In a finger actuator, an air bellows 21 mm across its folds lies along a flexible strip and bends the joint. Between groups of folds it has a plain land, 15.2 mm across and 0.8 mm long, and this part ties that land to the strip and keeps it round, from 30 kPa of vacuum to 65 kPa of pressure. The folds beside the land stand 1.2 mm apart at their feet and 1.5 mm near their crests. The strip's seat is 9.7 mm from the bellows' axis and has two eyes 12 mm apart: a 2.2 mm hole 1.1 mm deep, then a 3.4 mm room 1.2 mm deep. Each eye takes about 4 N. The next part along the axis is an identical one 10.7 mm away or, at the bellows' end, a block with a spur on its back that reaches over the folds to 5.35 mm from this land's middle. Together they must stop 0.08 N m from bending the joint backward past straight. The actuators need 600,000 a year.

At 600,000 a year the mould must be simple, so every feature is drawn along the bellows' axis and a two-plate mould without slides does it in ABS.

The part is a blade 1.1 mm thick with a 15.3 mm bore, which leaves 0.05 mm a side for adhesive. An 8.6 mm throat faces the strip. The soft land is pinched through it, and the bore then holds it over some 290° of its round.

Two studs snap into the eyes. Their 3.1 mm heads pass the 2.2 mm holes because the strip gives.

From the back, a spur 12 mm wide reaches 5.35 mm each way from the blade's middle, over the folds and clear of them by at least 0.4 mm. Neighbouring spurs meet at 10.7 mm pitch when the joint is straight. They lie about 23 mm from the strip, so 0.08 N m presses them together with only 3.5 N.

The part in CadQuery (millimetres):

```python
"""Guide. The bellows' axis is Y, with the land's middle at the origin; the strip, here called the carrier, lies toward +Z."""

import math
import cadquery as cq

AIR_Z = 12.5  # axis of the bellows to the guide's back
FOOT_RISE = 12  # axis of the bellows to the carrier's far face
ROOT_D = 15.2
FOLD_PITCH = 3.3
SPAN_FOLDS, LAND_L = 3, 0.8  # a guide is clipped and bonded onto the land between two spans, and keeps it round under vacuum
SPAN_L = SPAN_FOLDS * FOLD_PITCH
BLOCK_W = 21
BLOCK_WALL = 1.4
BLOCK_DRAFT = 0.6
BLOCK_R = 2.2
SPUR_W, SPUR_L = 12, SPAN_L / 2  # the spurs on the backs of blocks and guides butt when the digit is straight, and keep it from bending backward
GUIDE_T, GUIDE_PLAY, GUIDE_THROAT = 1.1, 0.1, 8.6
EYE_H = 2.3
EYE_LIP = 1.1
STUD_X, STUD_D, STUD_HEAD, STUD_COLLAR = 6, 2.2, 3.1, 3
SOLE_RISE = FOOT_RISE - EYE_H
BACK_R = BLOCK_W / 2 - 0.5


def back(x, inset):
    """Point at x on the round back of the guide's section, for 0.5 <= |x|."""
    return (x, BACK_R - AIR_Z - math.sqrt((BACK_R - inset) ** 2 - (abs(x) - 0.5) ** 2))


def stud():
    """Stands on a sole, with a collar that seats on the carrier's eye."""
    neck, head, collar = STUD_D / 2, STUD_HEAD / 2, STUD_COLLAR / 2
    line = [(0, -1.2), (0.5, -1.2), (collar, -0.2), (collar, 0), (neck, 0), (neck, EYE_LIP), (head, EYE_LIP), (head, EYE_LIP + 0.3), (neck - 0.2, EYE_H), (0, EYE_H)]
    return (
        cq.Workplane("XZ", origin=(0, 0, SOLE_RISE))
        .polyline(line)
        .close()
        .revolve(360, (0, 0, 0), (0, 1, 0))
    )


def spur():
    """A strip of the guide's back that goes on over the folds, along -y."""
    edge, mid = SPUR_W / 2, SPUR_W / 4
    outer, inner = 0.1, BLOCK_WALL
    return (
        cq.Workplane("XZ", origin=(0, -LAND_L / 2, 0))
        .moveTo(*back(-0.5, outer))
        .lineTo(*back(0.5, outer))
        .threePointArc(back(mid, outer), back(edge, outer))
        .lineTo(*back(edge, inner))
        .threePointArc(back(mid, inner), back(0.5, inner))
        .lineTo(*back(-0.5, inner))
        .threePointArc(back(-mid, inner), back(-edge, inner))
        .lineTo(*back(-edge, outer))
        .threePointArc(back(-mid, outer), back(-0.5, outer))
        .close()
        .extrude(SPUR_L, taper=BLOCK_DRAFT)
    )


# a flat sole toward the carrier and a round back
guide = (
    cq.Workplane("XZ", origin=(0, 0, (SOLE_RISE - AIR_Z) / 2))
    .rect(BLOCK_W, SOLE_RISE + AIR_Z)
    .extrude(GUIDE_T / 2, both=True)
    .edges("|Y and <Z")
    .fillet(BACK_R)
    .edges("|Y and >Z")
    .fillet(BLOCK_R)
)

# the land is pinched through its mouth, which the carrier then closes
bore = cq.Workplane("XZ").circle((ROOT_D + GUIDE_PLAY) / 2).extrude(GUIDE_T, both=True)
throat = cq.Workplane("XY").box(GUIDE_THROAT, 2 * GUIDE_T, FOOT_RISE, centered=(True, True, False))
guide = guide.cut(bore).cut(throat)

guide = guide.union(spur()).union(spur().mirror("XZ"))
for x in (-STUD_X, STUD_X):
    guide = guide.union(stud().translate((x, 0, 0)))

result = guide
```
